- Two of these tie a robot's side plates together low down and carry the plywood floor that holds its kicker. Eight a year.
- The side plates' inner faces are 352 mm apart. Each plate offers two holes for M6 x 25 screws, 19 mm apart along the robot and 6.35 mm below the plywood's underside. The plates are 12.7 mm thick.
- The 12 mm plywood lies on top. M5 x 25 screws with 1.2 mm washers come down through it, 42 mm to each side of the middle.
- Room below the plywood: 16 mm, to keep ground clearance.
- Worst load: when the kicker strikes its end stop, 2 kN along the robot, shared by the two bars through those M5 screws. It acts 44 mm above the plywood's underside, and the bars' centre lines are 118 mm apart.
- Dry, indoors.

The load runs along the robot, so the bar should be wide that way and can be thin in height. Flat 6061-T6 bar of 38.1 by 12.7 mm suits this, sawn to 352 mm.

Each bar takes 1 kN, 500 N at each M5 screw, 134 mm from the nearer end. That is 67 N m, and with a section modulus of 12.7 × 38.1²/6 = 3,070 mm³ the stress is 22 MPa. Acting 44 mm above the bars, the 2 kN also tips the floor with 88 N m. If the bars alone resist this, one is pressed down and the other pulled up with 746 N, 373 N at each screw. That is 50 N m, and as the M5 threads take 5 mm of the width there, (38.1 − 5) × 12.7²/6 = 890 mm³ and it adds 56 MPa. The sum, 78 MPa, is under a third of the 240 MPa at which 6061-T6 yields. Stood on edge, the same bar would see 82 MPa even undrilled, and would not fit the 16 mm of room.

Each end has two M6 threads, 15 mm deep, for the 12.3 mm of screw that comes through the plate. Being a pair, they also keep the bar from turning. At mid-thickness they have 3.3 mm of metal above and below. The two M5 threads for the floor's screws run right through, on the bar's centre line, where the push along the robot adds least stress. All are made in one drilling jig.

The part in FreeCAD (millimetres):

```python
"""Cross bar. The origin is its middle, 6.35 mm below the plywood's underside; x runs along the robot, y across it, z up."""

import FreeCAD as App
import Part
from FreeCAD import Vector
from math import radians, tan

LEFT, RIGHT = -1, 1
SIDES = (LEFT, RIGHT)
Y = Vector(0, 1, 0)
Z = Vector(0, 0, 1)


def paired(*points):
    """Each point on the left, then on the right."""
    return [(x, side * y) for side in SIDES for x, y in points]


PITCH = {3: 0.5, 4: 0.7, 5: 0.8, 6: 1, 8: 1.25}
CORE = {3: 2.5, 4: 3.3, 5: 4.2, 6: 5, 8: 6.8}
FACE_Y = 176
BAR_W = 38.1
BAR_T = 12.7
BAR_SCREW_PITCH = 19
KEEL_SCREW_Y = 42


def holes(shape, d, points, along, depth, tip=False):
    """Holes that enter at the points; with tip they end in a drill's point of 118 degrees."""
    for p in points:
        start = Vector(*p)
        shape = shape.cut(Part.makeCylinder(d / 2, depth, start, along))
        if tip:
            shape = shape.cut(Part.makeCone(d / 2, 0, d / 2 / tan(radians(59)), start + along * depth, along))
    return shape


def tapped(shape, size, points, along, depth):
    """Blind threads, drilled three pitches deeper."""
    shape = holes(shape, size, points, along, depth)
    return holes(shape, CORE[size], points, along, depth + 3 * PITCH[size], tip=True)


def level(points, z):
    return [(x, y, z) for x, y in points]


BAR_TAP = 15

part = Part.makeBox(BAR_W, 2 * FACE_Y, BAR_T, Vector(-BAR_W / 2, -FACE_Y, -BAR_T / 2))
for side in SIDES:
    part = tapped(part, 6, [(k * BAR_SCREW_PITCH / 2, side * FACE_Y, 0) for k in SIDES], Y * -side, BAR_TAP)
part = holes(part, 5, level(paired((0, KEEL_SCREW_Y)), BAR_T / 2), Z * -1, BAR_T)

result = part.removeSplitter()
Part.show(result)
```
